A flooded pool robot needs lift high up, so that it stays upright and light enough to climb walls. This float sits on the roof of its filter basket, under a dome. Datum: roof surface, centre line, and the line through the front posts; y rearwards.
1. Four screw posts stand at x ±36, y 0 and x ±70, y 48. They are 71 mm high, 14 mm across at the top and 16.5 mm at the foot.
2. A meshed air window in the roof, y -51 to -21, must stay open.
3. The dome ends at y 78. A finger well hangs down to 82 mm above the roof, behind y 56.
4. At least 4 N of lift.
5. No fasteners; it is fitted before the dome.
6. Permanently under up to 2.5 m of pool water. 20,000 a year.

Four newtons of lift need a little over 0.4 litre of something very light. Bead foam, moulded in a shut tool, gives that with a closed skin.

The block is 120 mm wide, 86 mm long and 51 mm high, with 2 degrees of draft. Less the two post holes it displaces 0.49 litre, or 4.8 N before its own small weight. It starts at y -16, which leaves the air window clear, and its sides pass the outer posts with about 2 mm.

The front posts hold it. Its holes follow their taper but are 0.35 mm smaller, so it pushes on and grips. Because the posts narrow upwards, the grip would fade if the foam crept up; the finger well, 31 mm above, then stops it. How much lift it keeps after a season at depth is to be tested.

The model, in FreeCAD:

```python
"""Dome float. With the pump's float it trims the flooded robot to about 5 N, and rights it.

Drawn at its place in the robot: the basket's roof is at z = 157, and the front posts are at y = 104.
"""

import math
import FreeCAD as App
import Part
from FreeCAD import Vector

DRAFT = 1
GRIP_FIT = 0.975  # a soft sleeve's bore over what it grips
POCKET_Z = 157
DOME_SCREWS, DOME_BOSS_Z = [(s * x, y) for s in (1, -1) for x, y in ((36, 104), (70, 152))], 228
DOME_POST, DOME_FLOAT, DOME_FLOAT_Z = 14, (60, 88, 174), 208  # the float's half width, front and rear


def tan(angle):
    return math.tan(math.radians(angle))


def outline(x0, x1, y0, y1, z, r):
    """A rectangle at height z with its corners rounded to r."""
    centres = [(x0 + r, y0 + r, 180), (x1 - r, y0 + r, 270), (x1 - r, y1 - r, 0), (x0 + r, y1 - r, 90)]
    arcs = [Part.makeCircle(r, Vector(x, y, z), Vector(0, 0, 1), a, a + 90) for x, y, a in centres]
    edges = []
    for arc, following in zip(arcs, arcs[1:] + arcs[:1]):
        edges += [arc, Part.makeLine(arc.Vertexes[-1].Point, following.Vertexes[0].Point)]
    return Part.Wire(edges)


def block(x0, x1, y0, y1, z0, z1, r, draft):
    """A block with rounded corners; with draft it narrows towards z1."""
    inset = (z1 - z0) * tan(draft)
    bottom = outline(x0, x1, y0, y1, z0, r)
    top = outline(x0 + inset, x1 - inset, y0 + inset, y1 - inset, z1, r - inset)
    return Part.makeLoft([bottom, top], True, True)


def pegs(places, d, root, tip, draft=DRAFT):
    """Round posts, or holes, that measure d at the tip and widen to the root."""
    height = tip - root
    return [Part.makeCone(d / 2 + height * tan(draft), d / 2, height, Vector(x, y, root)) for x, y in places]


half, front, rear = DOME_FLOAT
foam = block(-half, half, front, rear, POCKET_Z, DOME_FLOAT_Z, 8, 2)
foam = foam.cut(pegs([at for at in DOME_SCREWS if abs(at[0]) < half], DOME_POST * GRIP_FIT, POCKET_Z, DOME_BOSS_Z))

result = foam
Part.show(result)
```
